A robot's gripper hangs from a small cross joint and is tilted by two push rods. One piece connects the gripper to both.

All positions are from the cross's centre; x across, y back, z up.
- Cross: 14 mm across. Its 4 mm steel pins lie along y, reach 12.5 to each side, and rock ±25° in this piece.
- Forearm: its fork holds the cross's other two pins, along x. The fork's lugs stand at x ±7.5 to ±12, are 12 wide at the pins, and tilt ±25° about x. The forearm's drive can twist the hand about z with up to 19 N m.
- Rod ends: M3, with their seats at x ±13, y −18, z 0, facing outward.
- Gripper: a round metal case, 54 across, with its flat top at z −28 and M3 threads at x ±13, y ±5.
- The gripper's 4 mm lead screw rises through the case's centre to z −26 when the hand is shut.
- A 3 mm cable enters the case at x 0, y 16, through a 5 mm hole. Above it, a rubber bushing for a 5 mm hole, with a 7 mm flange, keeps the cable off this piece's edge.
- Each rod pushes or pulls up to 160 N.
- 200 a year, indoors.

The rods make at most 2 × 160 × 0.019 = 6.1 N m. The forearm's twist is the harder load: 19 N m on pins that bear about 20 mm apart pushes each upright sideways with 950 N. At its foot, 18 mm below the pin, the rear lug then bears 950 × 18 / (4.5 × 12² / 6) = 158 MPa. 6061-T6 yields at about 275 MPa, so it is enough, and the shape follows from the places to be reached. I mill it from a block.

A 10 mm base sits on the case. Two uprights rise from it to z 5 with the cross between them, 15 mm apart. The rear one is a lug 4.5 thick and 12 wide. The front one is 11 mm wide beside the cross, to clear the forearm's fork, and widens to 26 mm, so the same block that holds the front pin also offers the rod ends their seats, with M3 threads in its sides.

The steel pins rock directly in 4.1 mm holes, drilled in one pass through both uprights so that they line up. The piece is hard-anodised, because those holes are the bearings.

A 9 mm hole in the base clears the rising lead screw, and a 5 mm one at y 16 takes the cable's bushing. The four M3 heads are sunk 3 mm. The front also has three shallow 2.8 mm holes.

The part in CadQuery (millimetres):

```python
"""Wrist yoke."""

import cadquery as cq

SMALL_HOLE = 2.8  # three in the front; they are left empty
PITCH = {2: 0.4, 2.5: 0.45, 3: 0.5, 4: 0.7, 6: 1, 8: 1.25}
CLEARANCE = {2: 2.4, 2.5: 2.9, 3: 3.4, 4: 4.5}
RUN = 0.1
ROD_END_REACH = {3: 6, 6: 9, 8: 12}
PUSHER_Y = -18
WRIST_BALL = 19
WRIST_CROSS = 7
WRIST_GAP = 0.5
CASE_TOP = -28
GRIP_CABLE = 16  # behind the wrist's centre
YOKE_BOLTS = [(x, y) for x in (-13, 13) for y in (-5, 5)]


def both_sides(*corners):
    """The corners of an outline's right half, and their mirror images."""
    return [*corners, *((-x, y) for x, y in reversed(corners) if x)]


def tapped(body, plane, m, depth):
    """Blind threads, drilled on by two pitches for the tap."""
    return (
        body.copyWorkplane(cq.Workplane(plane))
        .pushPoints([(0, 0)])
        .cboreHole(m - PITCH[m], m, depth, depth + 2 * PITCH[m])
    )


lug, bar, top = WRIST_CROSS + WRIST_GAP, WRIST_BALL - ROD_END_REACH[3], CASE_TOP + 10

base = (
    cq.Workplane("XY", origin=(0, 0, CASE_TOP))
    .polyline(both_sides((bar, PUSHER_Y - 5), (19, -6), (19, 21)))
    .close()
    .extrude(top - CASE_TOP)
)
base = base.edges("|Z").edges(">>Y[1]").fillet(15)
base = base.edges("|Z").edges(">Y").fillet(18)

lugs = (
    cq.Workplane("XY", origin=(0, 0, top))
    .polyline(both_sides((bar, PUSHER_Y - 5), (bar, PUSHER_Y + 3), (5.5, -lug)))
    .close()
    .polyline(both_sides((6, lug), (6, 12)))
    .close()
    .extrude(5 - top)
)

yoke = (
    base.union(lugs)
    .copyWorkplane(cq.Workplane("XZ", origin=(0, PUSHER_Y - 5, 0)))
    .pushPoints([(0, 0)])
    .hole(4 + RUN)
    .copyWorkplane(cq.Workplane("XY", origin=(0, 0, top)))
    .pushPoints([(0, 0)])
    .hole(9, top - CASE_TOP)
    .copyWorkplane(cq.Workplane("XY", origin=(0, 0, top)))
    .pushPoints([(0, GRIP_CABLE)])
    .hole(5, top - CASE_TOP)
    .copyWorkplane(cq.Workplane("XY", origin=(0, 0, top)))
    .pushPoints(YOKE_BOLTS)
    .cboreHole(CLEARANCE[3], 6.2, 3, top - CASE_TOP)
)
for side in (-1, 1):
    yoke = tapped(yoke, cq.Plane((side * bar, PUSHER_Y, 0), (0, 1, 0), (side, 0, 0)), 3, 6)
yoke = (
    yoke.copyWorkplane(cq.Workplane("XZ", origin=(0, PUSHER_Y - 5, CASE_TOP + 5)))
    .pushPoints([(x, 0) for x in (-8, 0, 8)])
    .hole(SMALL_HOLE, 3)
)

result = yoke
```
